- Job: rear middle piece of a router's cross beam. It joins an upper and a lower flange, each 40 high and 80 deep, and leaves a channel in front of itself for a drive nut.
- Datum: left end, underside, rear face. The rear is flush with the flanges.
- Space between the flanges: 80 high. The channel needs 40 of the 80 depth.
- Flanges: M6 screws at 90, 250, 410, 570 and 730, 20 from the rear.
- Uprights: M6 screws from behind, 74 from each end, 20 and 60 up.
- End plates, 820 apart: M8 screws 20 and 60 up, 20 from the rear; 5 mm pins standing 6 out, 5.5 and 74.5 up, 5.5 from the rear.
- Load: each flange is pushed fore and aft with 400 N, 20 mm beyond its seam.
- Build rate: 20 beams a year.

A slotted 40 × 80 profile in 6063-T6, stood on edge, fills the height between the flanges and leaves the 40 mm channel. Its slots already lie where the screws arrive: one in the top, one in the underside and two in the rear. All the M6 screws therefore go into slot nuts, and the sides need no drilling.

The push on a flange tries to open the seam with 400 × 20 = 8 N m. One M6 screw at 5 kN, in the middle of a seam 40 wide, resists 5,000 × 20 = 100 N m, and there are five.

The ends are milled to 820 mm, since they set the distance between the end plates. Both cores are tapped M8, 16 deep. Each end has two sockets 8 deep: the lower, reamed to 5 mm, locates the plate, and the upper, eased to 5.1, only keeps it from turning.

The model, in CadQuery:

```python
"""Beam web. The origin is the middle of the left end's section: x points up, y forward, and z along the beam to the right."""

import cadquery as cq

EDGE_R = 2  # corners of the hollow
DOWEL_D, DOWEL_L, DOWEL_IN, DOWEL_PILOT = 5, 16, 10, 4.8  # ISO 8734; pressed into a blind hole of the plate that it locates
DOWEL_EASED = 5.1  # the socket of a plate's second dowel, which only clocks it and takes up the error in their spacing
CELL = 40
PROFILE_R = 2
SLOT_MOUTH = 8.2
SLOT_LIP = 4.5
SLOT_W = 20
SLOT_SIDE = 6.5  # depth at which the slot's side turns to 45 degrees
SLOT_DEPTH = 12.2
DIE_R = 0.5
CORE_D = 6.8  # tapped M8
CORE_TAP = 8
CORE_THREAD = 16
VOID_NECK, VOID_SHOULDER, VOID_WAIST, VOID_WALL = 6, 12.5, 5.5, 4  # the hollow between two cores
DOWEL_EDGE = 5.5  # from the profile's faces to a dowel in its corner
BEAM_L = 820

CORES = [(-CELL / 2, 0), (CELL / 2, 0)]
DOWEL_AT = CELL - DOWEL_EDGE


def profile_slot():
    """A slot along the beam, with its mouth on the x axis and its floor towards +y."""
    floor = SLOT_W / 2 - (SLOT_DEPTH - SLOT_SIDE)
    side = [(SLOT_MOUTH / 2, 0), (SLOT_MOUTH / 2, SLOT_LIP), (SLOT_W / 2, SLOT_LIP), (SLOT_W / 2, SLOT_SIDE), (floor, SLOT_DEPTH)]
    points = side + [(-x, y) for x, y in reversed(side)]
    return cq.Workplane("XY").polyline(points).close().extrude(BEAM_L)


def profile_void():
    """The hollow between the cores."""
    wall = CELL / 2 - VOID_WALL
    arm = [(VOID_SHOULDER, VOID_WAIST), (VOID_NECK, VOID_WAIST + VOID_SHOULDER - VOID_NECK), (VOID_NECK, wall)]
    right = [(x, -y) for x, y in reversed(arm)] + arm
    points = right + [(-x, -y) for x, y in right]
    return cq.Workplane("XY").polyline(points).close().extrude(BEAM_L).edges("|Z").fillet(EDGE_R)


def dowel_socket(x, y, ream):
    """Blind H7 hole for a dowel, with a lead-in. Its pilot is drilled deeper only by the drill's point."""
    depth = DOWEL_L - DOWEL_IN + 2
    mouth = (DOWEL_D + 0.8) / 2
    return (
        cq.Workplane("XZ", origin=(x, y, 0))
        .polyline([
            (0, 0),
            (mouth, 0),
            (ream / 2, mouth - ream / 2),
            (ream / 2, depth),
            (DOWEL_PILOT / 2, depth),
            (0, depth + 0.3 * DOWEL_PILOT),
        ])
        .close()
        .revolve(360, (0, 0), (0, 1))
    )


# Profile
bar = cq.Workplane("XY").rect(2 * CELL, CELL).extrude(BEAM_L).edges("|Z").fillet(PROFILE_R)

slot = profile_slot()
for x, y, angle in [
    (-CELL / 2, -CELL / 2, 0),
    (CELL / 2, -CELL / 2, 0),
    (CELL, 0, 90),
    (CELL / 2, CELL / 2, 180),
    (-CELL / 2, CELL / 2, 180),
    (-CELL, 0, 270),
]:
    bar = bar.cut(slot.rotate((0, 0, 0), (0, 0, 1), angle).translate((x, y, 0)))

# The slots' edges, without those at the profile's rounded corners
bar = (
    bar.edges("|Z")
    .filter(lambda e: abs(e.Center().x) + abs(e.Center().y) < 1.25 * CELL)
    .fillet(DIE_R)
)

bar = bar.cut(profile_void())
bar = bar.cut(cq.Workplane("XY").pushPoints(CORES).circle(CORE_D / 2).extrude(BEAM_L))

# Holes in both ends. Threads are plain, at their major diameter.
holes = (
    cq.Workplane("XY")
    .pushPoints(CORES)
    .circle(CORE_TAP / 2)
    .extrude(CORE_THREAD)
    .union(dowel_socket(-DOWEL_AT, DOWEL_EDGE - CELL / 2, DOWEL_D))
    .union(dowel_socket(DOWEL_AT, DOWEL_EDGE - CELL / 2, DOWEL_EASED))
)

result = bar.cut(holes).cut(holes.mirror("XY", (0, 0, BEAM_L / 2)))
```
